Six of these windows let obstacle sensors look out through the front guard of a cleaning robot, so 300,000 are needed a year; each must pass infrared light, hold its sensor board and survive light knocks from furniture and wiping. Heights are from the floor and radii from the guard's upright axis: the window seats on a cone of radius 153.6 mm at height 44.7, which leans in 0.065 mm per mm of height, inside an opening 65.4 by 15.4 mm with round ends in a rubber skin 1.2 mm thick, where a bead round the opening stands 0.4 mm proud. Behind it the guard has a hole about 32 by 10 mm, and the flat board's outer face stands 147 mm from the axis at mid-window, with a 2.4 mm hole for a screw and a 2.1 mm locating hole, 8.5 mm either side of the centre at height 44.7.

Polycarbonate can be dyed dark yet pass infrared, and withstands knocks. The window is a curved plate 65 by 15 mm and 1.2 mm thick, so it lies flush with the skin's face, 0.4 mm below the bead, and 0.2 mm clear of the rubber all round. Its rim is bonded to the guard.

Two posts moulded on the back pass through the guard's hole and carry the board. One is 4.8 mm across with a 1.75 mm pilot hole for a 2.2 mm tapping screw; the other ends in a 2 mm peg that stops the board turning. A single screw is therefore enough. The pilot hole stops about 1.7 mm short of the outer face, so it doesn't break through.

Injection moulding forms plate and posts together, drawn along the posts. The gate sits on a small flat cut into one round end, so its stub stays clear of the rubber.

The model, in build123d:

```python
"""Sensor window. Infrared-clear; its two posts carry an obstacle sensor."""

from math import acos, atan2, cos, degrees, hypot, radians, sin
from build123d import *

def polar(r, angle, x=0, y=0):
    return x + r * cos(radians(angle)), y + r * sin(radians(angle))


DRAFT = 0.6  # ribs, bosses and inner walls
SMALL_BOSS = 4.8
SMALL_PILOT = 1.75
RADIUS, HEM, LEAN = 160, 15, 0.065  # the wall starts HEM above the floor and leans in by LEAN
BROW = 67.3  # the cone is drawn to 2 mm above this height
GUARD_IN = 3.3
SKIN_T = 1.2
LENS_Z, LENS_LONG, LENS_HIGH = 44.7, 65, 15
LENS_GATE = LENS_LONG / 2 - 0.4
SENSOR_R = 147
SENSOR_PITCH = 17


def facing_up(face):
    return face if face.normal_at().Z > 0 else -face


def rounded(face, r, near):
    return face.fillet_2d(r, [min(face.vertices(), key=lambda v: hypot(v.X - p[0], v.Y - p[1])) for p in near])


def outline(*points):
    """A polygon; a point's third number rounds that corner."""
    face = Face(Wire.make_polygon([p[:2] for p in points]))
    for p in points:
        if len(p) > 2 and p[2]:
            face = rounded(face, p[2], [p])
    return facing_up(face)


def bowed(*points):
    """A closed outline; a point given as a list is the middle of an arc between its neighbours."""
    ring, edges, k = [*points, points[0]], [], 0
    while k < len(points):
        arc = isinstance(ring[k + 1], list)
        edges.append(Edge.make_three_point_arc(ring[k], tuple(ring[k + 1]), ring[k + 2]) if arc else Edge.make_line(ring[k], ring[k + 1]))
        k += 1 + arc
    return facing_up(Face(Wire(edges)))


def rect(x0, x1, y0, y1, r=0):
    return outline((x0, y0, r), (x1, y0, r), (x1, y1, r), (x0, y1, r))


def disc(x, y, d):
    return Face(Wire.make_circle(d / 2, Plane((x, y, 0))))


def slot(a, b, d, d2=None):
    """Two circles and their common tangents."""
    r, r2 = d / 2, (d2 or d) / 2
    way, spread = degrees(atan2(b[1] - a[1], b[0] - a[0])), degrees(acos((r - r2) / hypot(b[0] - a[0], b[1] - a[1])))
    return bowed(polar(r, way + spread, *a), list(polar(r, way + 180, *a)), polar(r, way - spread, *a),
                 polar(r2, way - spread, *b), list(polar(r2, way, *b)), polar(r2, way + spread, *b))


def prism(face, start, end, taper=0, along="z"):
    """The face drawn from start to end, narrowing by taper degrees. Along x it is sketched in (y, z), along y in (x, z)."""
    plane, way = {"x": (Plane.YZ, 1), "y": (Plane.XZ, -1), "z": (Plane.XY, 1)}[along]
    solid = Solid.extrude(face, (0, 0, way * (end - start)))
    if taper:
        sides = [f for f in solid.faces() if abs(f.normal_at().Z) < 0.5]
        solid = solid.draft(sides, Plane((0, 0, 0), z_dir=(0, 0, way * (end - start))), taper)
    return plane.location * Pos(0, 0, way * start) * solid


def prisms(faces, *sizes, **words):
    return [prism(f, *sizes, **words) for f in (faces if isinstance(faces, list) else [faces])]


def pad(faces, *sizes, **words):
    add(prisms(faces, *sizes, **words))


def pocket(faces, *sizes, **words):
    add(prisms(faces, *sizes, **words), mode=Mode.SUBTRACT)


def cut(*solids):
    add(list(solids), mode=Mode.SUBTRACT)


def spun(face, x=0, y=0):
    """A profile in (radius, height), revolved about an upright axis."""
    return Pos(x, y) * Solid.revolve(Plane.XZ.location * face, 360, Axis.Z)


def wall_r(z, inset=0):
    return RADIUS - (z - HEM) * LEAN - inset


def drum(inset, z0=0, z1=BROW + 2):
    """The cone of the side wall, set in by inset."""
    return Rot(0, 0, 41) * spun(outline((0, z0), (wall_r(z0, inset), z0), (wall_r(z1, inset), z1), (0, z1)))


def lens_room(grow=0):
    half = (LENS_LONG - LENS_HIGH) / 2
    return prism(slot((-half, LENS_Z), (half, LENS_Z), LENS_HIGH + 2 * grow), -170, -140, along="x")


screw, peg = (-SENSOR_PITCH / 2, LENS_Z), (SENSOR_PITCH / 2, LENS_Z)
with BuildPart() as window:
    add(drum(GUARD_IN) & lens_room())
    cut(drum(GUARD_IN + SKIN_T))
    pocket(rect(LENS_GATE, LENS_LONG, LENS_Z - LENS_HIGH, LENS_Z + LENS_HIGH), -170, -140, along="x")  # a flat for the gate's vestige
    pad([disc(*screw, SMALL_BOSS), disc(*peg, 3.6)], -SENSOR_R, -wall_r(LENS_Z, GUARD_IN + SKIN_T - 0.3), -DRAFT, along="x")
    pad(disc(*peg, 2), -SENSOR_R, 2.2 - SENSOR_R, 2, along="x")
    pocket(disc(*screw, SMALL_PILOT), -SENSOR_R, -SENSOR_R - 5.8, along="x")

result = window.part
```
